- A hand control's stalk is welded to the front of a thin-walled cross beam. This part goes between them and spreads the load.
- Beam: 6061 tube, 40 mm high with 2 mm corner radii and 2 mm walls. Datum: mid-height of its front face.
- Stalk: 25 mm tube with a 15 mm bore. It meets the face 4 mm below the datum, level, and slanted 33° to one side.
- Signal leads in a 10 mm conduit pass from the stalk into the beam, through a 17 mm hole in the beam's wall, also 4 mm below the datum.
- Load: the pilot hauls himself up with 400 N, acting about 180 mm ahead of the face and 135 mm to the side.
- A forearm pad, 222 mm long, covers the place.
- Four a year.

Welded straight to the beam, the stalk would work on a patch of 2 mm wall about 30 mm long. The doubler is a flat 6061-T6 plate, 100 × 36 × 4 mm, which carries the pull out to long welds.

The height of 36 mm is all of the beam's flat between its corner radii. The pull tips the plate with 400 N × 180 mm = 72 N m. Over 36 mm that is a couple of 2 kN, or 20 N for each millimetre of the upper and lower edges.

The 17 mm hole lies 4 mm below the middle, in line with the beam's, so the conduit passes straight through. Corners have a 5 mm radius, so the weld can run round them. The plate is laser-cut and tumbled, and stays well inside the pad's length.

The part in CadQuery (millimetres):

```python
"""Stalk doubler. Spreads a stalk's pull over the beam's thin wall; y is the height."""

import cadquery as cq

TUBE_H, TUBE_R = 40, 2
LOW_RAIL_Z, LEVEL = 360, 270
LOW_BEAM_Z = LOW_RAIL_Z + TUBE_H
TOP_BEAM_Z = LOW_BEAM_Z + LEVEL
DOUBLER_L = 100
DOUBLER_T = 4
STALK_ROOT_Z = TOP_BEAM_Z - 4
STALK_HOLE = 17

doubler = (
    cq.Workplane("XY")
    .rect(DOUBLER_L, TUBE_H - 2 * TUBE_R)
    .extrude(DOUBLER_T)
    .edges("|Z")
    .fillet(5)
    .cut(
        cq.Workplane("XY")
        .center(0, STALK_ROOT_Z - TOP_BEAM_Z)
        .circle(STALK_HOLE / 2)
        .extrude(DOUBLER_T)
    )
)

result = doubler
```
